A thin steel tube leads the looper thread down the outside of a sewing machine. It must be held so that a knock or a pull by hand neither slides nor turns it, and it must come free for cleaning.

Datum is the tube's axis, which is upright here. The tube is 6.35 mm outside with a 0.8 mm wall, so don't dent it. A flat steel support, 4.76 mm thick, stands behind it with its face 5 mm from the axis. The support's foot is 12 mm high and reaches 6 mm to one side of the axis and 26 mm to the other. On the long side it has one M4 tapped hole, 8 mm from the axis and at mid height. Make 300 a year.

One screw has to hold the clamp to the support and grip the tube as well, so I make a slit collar. It is a C45 block 18 mm long, 10 mm deep and 7.94 mm high, cut from stock plate and blackened. That height fits the 12 mm foot.

The bore is 6.35 mm, the same as the tube, so it grips all round and doesn't pinch the thin wall at two points. Its axis lies 5 mm from the flat back, which leaves 1.8 mm of wall that can flex. A 1.7 mm slit runs from the bore out through the long end, parallel to the support. The screw passes through a 4.5 mm hole across the slit, 8 mm from the tube's axis, and draws the two halves together against the support. The flat back stops the clamp turning. The end round the tube is rounded.

The part in CadQuery (millimetres):

```python
"""Tube clamp. A slit collar; its screw draws it shut against the support.

The origin is the machine's, not the tube's: the tube's axis runs along z at x = -116, y = -47.76, and the support is on the +y side."""

import cadquery as cq

LEVER, HEAVY = 4.76, 7.94  # stock plate
FRONT = -38
TUBE = (-116, FRONT - LEVER - 5)
CLAMP_Z = 165
SCREW_X = -108
CLEARANCE = 4.5

(x, y), back, low = TUBE, FRONT - LEVER, CLAMP_Z - HEAVY / 2

slit = cq.Workplane(origin=(x, y - 0.85, low)).box(13, 1.7, HEAVY, centered=False)

result = (
    cq.Workplane(origin=(x - 5, back - 10, low))
    .box(18, 10, HEAVY, centered=False)
    .edges("|Z and <X")
    .fillet(4.9)
    .edges("|Z and >X")
    .fillet(1)
    .faces(">Z")
    .workplane(origin=(x, y, low))
    .hole(6.35)
    .cut(slit)
    .faces("<Y")
    .workplane(origin=(SCREW_X, back - 10, CLAMP_Z))
    .hole(CLEARANCE)
)
```
